- A fixed axle for two moulded gears that spin freely on it, at up to 6,000 and 730 rpm, in grease.
- Datum: the lower support's top face, Z up along the axle.
- Lower support: a blind hole in plastic, 2.2 mm deep. Upper support: a socket from Z 6.28 to Z 7.14. Both are bored to suit the axle.
- Worst load: 5.3 N sideways at Z 4.8, from a stalled gear mesh. The axle may bend 0.015 mm there before the teeth lose too much overlap.
- The slimmer gear has a tooth root of Ø1.215 and needs at least 0.29 mm of plastic round its bore. Bores are 0.02 mm over the axle.
- -10 to 50 °C, ordinary humid air.
- 300,000 a year.

Stiffness sets the smallest diameter and the gears set the largest. The plastic needed round the bore leaves 1.215 - 0.58 - 0.02 = 0.615 mm at most.

As a beam on two supports 6.28 mm apart, a Ø0.6 steel pin bends about 0.012 mm under 5.3 N. At Ø0.5 it would bend twice as much, so Ø0.6 it is. The bending stress is 6.0 N·mm / 0.0212 mm³ = 280 MPa, which hard-drawn 301 wire carries easily. Being stainless, it also stands humid air.

The length is 9.2 mm. Standing on the floor of the lower hole, the pin reaches 0.7 mm into the upper socket and stays 0.15 mm short of its end.

Ground wire already has the running surface, so the pin is only cut to length and tumbled. The 0.05 mm broken edges help it into both holes.

The model, in CadQuery:

```python
"""Middle pin. Z 0 is its lower end, on the floor of the lower hole, 2.2 mm under the brief's datum."""

import cadquery as cq

LEAD_IN = 0.1
PIN_DS = (0.5, 0.6)
PIN_LS = (5.5, 9.2)
d = PIN_DS[1]
length = PIN_LS[1]

pin = (
    cq.Workplane("XY")
    .circle(d / 2)
    .extrude(length)
    .edges("%CIRCLE")
    .chamfer(LEAD_IN / 2)
)

result = pin
```
